- Gives the open top of a welded electronics box a face for its lid's seal.
- Datum: the centre of the box; z = 0 at the top edges of its walls.
- The box measures 312 x 400 mm outside. Three walls are 1.2 mm thick and one is 3 mm.
- The seal is a foam band 10 mm wide, with outer sizes of 310 x 398 mm. It is 20 mm thick when free and should be squeezed to about 14.
- The lid's underside lies at z = 16.
- An electronics tray of 282 x 370 mm must lift out through the opening.
- Spray can reach the outside of the seal.
- 150 needed a year.

A 1.2 mm wall edge would cut into the foam, so the seal needs a flat band to press on. I cut the rim as one closed ring from 2 mm S235. Four strips would put weld seams across the sealing face.

Its outside follows the box at 312 x 400 mm. The foam covers the strip from 1 to 11 mm in from the edge, and a 12 mm band supports it fully with 1 mm to spare on each side. That leaves an opening of 288 x 376 mm, 3 mm clear of the tray all round.

The 2 mm thickness brings the face to z = 2 and the foam to 14 mm under the lid. The corners are rounded to 3 mm. The ring is welded to the walls all round, so the joint is tight as well as strong.

CAD program (CadQuery, mm):

```python
"""Box rim."""

import cadquery as cq

PACK_X = -441
PACK_LENGTH = 478
SOCKET_X = PACK_X + PACK_LENGTH + 22
BOX_X = (SOCKET_X, 371)
BOX_Y = 200
BOX_RIM = 12
BOX_RIM_T = 2
BOX_LENGTH = BOX_X[1] - BOX_X[0]
length = BOX_LENGTH
width = 2 * BOX_Y
band = BOX_RIM
thickness = BOX_RIM_T

opening = (
    cq.Workplane("XY")
    .rect(length - 2 * band, width - 2 * band)
    .extrude(thickness)
    .edges("|Z")
    .fillet(3)
)

ring = (
    cq.Workplane("XY")
    .rect(length, width)
    .extrude(thickness)
    .edges("|Z")
    .fillet(3)
    .cut(opening)
)

result = ring
```
